This is the fixed body of a hollow robot drive; two per arm. Datum: the gear's mounting face, z = 0, output toward +z.

- Housing: a 145 mm bore; its seat is at z = −10, with twelve M6 threads on a 158 mm circle and a 3 mm pin on that circle at 45°.
- Gear: 170 mm outside, with a 141 mm register. Four M6 screws hold it to this part before mounting, at 15° and every 90°.
- Shaft bearings: 58 x 7 mm from z = 18 to 25, bonded; 52 x 7 mm from −8 to −1, sliding, with a spring and shim 1.8 mm high in front of it.
- Oil seal: 52 x 4 mm, from z = 10.9.
- Stator: 115 x 25 mm, bonded, front at −15.5; its coils reach to −9.
- Brake: its flange meets this part at −68, centred in 115 mm, with four M3 screws on a 122 mm circle.

The air gap is 0.4 mm. Peak torque is 841 N m; mounting screws give 15 kN each. Braking can pull the shaft outward with 420 N. The motor sheds 27 W.

Bearings, stator and gear must share one axis, or the 0.4 mm air gap closes on one side. So all their seats are in one piece, turned from 6061-T6 bar, which also leads the motor's heat to the housing.

A 170 mm flange, 10 mm thick, is clamped between gear and housing. Friction holds 12 × 15 kN × 0.15 × 79 mm = 2,130 N m, against 841. A 144.9 mm pilot enters the housing, and a 1.5 mm step centres the gear.

Behind the flange, a barrel with a 7 mm wall holds the stator against a shoulder and takes the brake's screws in its end. In front, a 66 mm nose reaches forward into the gear. That sets the bearings' middles 26 mm apart without making the drive longer.

Between them a rib with a 45 mm bore stops the seal on one side and the shim on the other. The bonded front ring takes the 420 N over 1,275 mm², only 0.33 MPa.

The model, in CadQuery:

```python
"""Large drive frame."""

import math
import cadquery as cq

PITCH = {2.5: 0.45, 3: 0.5, 4: 0.7, 5: 0.8, 6: 1, 8: 1.25, 12: 1.75}
TAP_DRILL = {2.5: 2.05, 3: 2.5, 4: 3.3, 5: 4.2, 6: 5, 8: 6.8}
CLEAR = {2.5: 2.7, 3: 3.4, 4: 4.5, 5: 5.5, 6: 6.6, 8: 9, 12: 14}
SLIP, CAST_SLIP = 0.04, 0.1  # come off a pilot's diameter: in a turned seat, and in the milled seat of a casting
BEARING_BOND = 0.02
BEARING_SLIDE = 0.01
LEAD = 0.5  # lead-in chamfer

GEAR_SCREWS = 12
FRAME_SCREWS = 4
BRAKE_SCREWS = 4
FRAME_SCREW_TURN = 15
BRAKE_SCREW_TURN = 45
BRAKE_FLANGE = 3
GEAR_PILOT = 1.5
SPRING_H = 1.5
SHIM_T = 0.3
SNAP_PLAY = 0.1
SNAP_LAND = 1
PIN_D = 3
PIN_PLAY = 0.1
PIN_TURN = 45
OIL_SEAL_W = 4
BRAKE_THREAD = 8

# z = 0 is the face between frame and gear; the output looks to +z
od = 170  # output bearing and flexspline brim
pcd = 158
m = 6  # thread of the gear's two bolt circles
race_d = 141
out_z = 51
teeth_w = 18
cam_m = 4  # wave generator
flange = 10  # frame
web = 8
pilot_d = 145
bearing_od = 52  # rear bearing
bearing_w = 7
front_od = 58  # front bearing
spring_bore = 45  # preloads the bearings
seal_od = 52
snap_t = 1.5  # ring behind the front bearing
stator_od = 115
stack = 25
end_turns = 6.5
brake_plate = 3
brake_core = 13

frame_od = stator_od + 14
brake_pcd = stator_od + 7
rib_z = bearing_w - web + SPRING_H + SHIM_T
cam_z = out_z - teeth_w - 1
nose_z = cam_z - cam_m - 3
front_z = nose_z - bearing_w
stack_front = -web - 1 - end_turns
stack_rear = stack_front - stack
brake_front = stack_rear - end_turns - 2
brake_rear = brake_front - 3 * brake_plate - brake_core
frame_end = brake_rear + BRAKE_FLANGE
snap_z = front_z - snap_t - SNAP_PLAY
journal_z = snap_z - SNAP_LAND
oil_seal_z = journal_z - 0.5 - OIL_SEAL_W

nose, seat, bore = front_od / 2 + 4, (front_od + BEARING_BOND) / 2, stator_od / 2
slide, rib = (bearing_od + BEARING_SLIDE) / 2, spring_bore / 2
race, pilot = (race_d - SLIP) / 2, (pilot_d - CAST_SLIP) / 2

frame_section = [
    (seat, nose_z - LEAD), (seat + LEAD, nose_z),
    (nose - LEAD, nose_z), (nose, nose_z - LEAD),
    (nose, GEAR_PILOT),
    (race - 0.3, GEAR_PILOT), (race, GEAR_PILOT - 0.3),
    (race, 0),
    (od / 2 - LEAD, 0), (od / 2, -LEAD),
    (od / 2, -flange + LEAD), (od / 2 - LEAD, -flange),
    (pilot, -flange),
    (pilot, -flange - 5 + LEAD), (pilot - LEAD, -flange - 5),
    (frame_od / 2, -flange - 5),
    (frame_od / 2, frame_end + LEAD), (frame_od / 2 - LEAD, frame_end),
    (bore + LEAD, frame_end), (bore, frame_end + LEAD),
    (bore, stack_front),
    (bore - 1, stack_front),
    (bore - 1, -web),
    (slide + LEAD, -web), (slide, -web + LEAD),
    (slide, rib_z),
    (rib, rib_z),
    (rib, oil_seal_z),
    (seal_od / 2, oil_seal_z),
    (seal_od / 2, front_z - 0.2), (seal_od / 2 + 0.2, front_z),
    (seat, front_z),
]

frame = cq.Workplane("XZ").polyline(frame_section).close().revolve(360, (0, 0), (0, 1))

# root of the nose
frame = frame.edges(
    cq.selectors.BoxSelector(
        (-nose - 1, -nose - 1, GEAR_PILOT - 0.5), (nose + 1, nose + 1, GEAR_PILOT + 0.5), boundingbox=True
    )
).fillet(1)

# holes through the flange: mount screws, frame screws, pin
frame = (
    frame.copyWorkplane(cq.Workplane("XY"))
    .polarArray(pcd / 2, 0, 360, GEAR_SCREWS)
    .hole(CLEAR[m], flange)
    .copyWorkplane(cq.Workplane("XY"))
    .polarArray(pcd / 2, FRAME_SCREW_TURN, 360, FRAME_SCREWS)
    .hole(m, flange)
    .copyWorkplane(cq.Workplane("XY"))
    .polarArray(pcd / 2, PIN_TURN, 360, 1)
    .hole(PIN_D + PIN_PLAY, flange)
)

# blind M3 threads for the brake, with the drill's run-out under them
drill_depth, r = BRAKE_THREAD + 3 * PITCH[3], TAP_DRILL[3] / 2
tapped = (
    cq.Workplane("XZ")
    .polyline([
        (0, 0), (3 / 2, 0), (3 / 2, BRAKE_THREAD), (r, BRAKE_THREAD), (r, drill_depth),
        (0, drill_depth + r * math.tan(math.radians(20))),
    ])
    .close()
    .revolve(360, (0, 0), (0, 1))
    .val()
)
brake_holes = (
    cq.Workplane("XY", origin=(0, 0, frame_end))
    .polarArray(brake_pcd / 2, BRAKE_SCREW_TURN, 360, BRAKE_SCREWS)
    .eachpoint(lambda loc: tapped.moved(loc))
)

result = frame.cut(brake_holes)
```
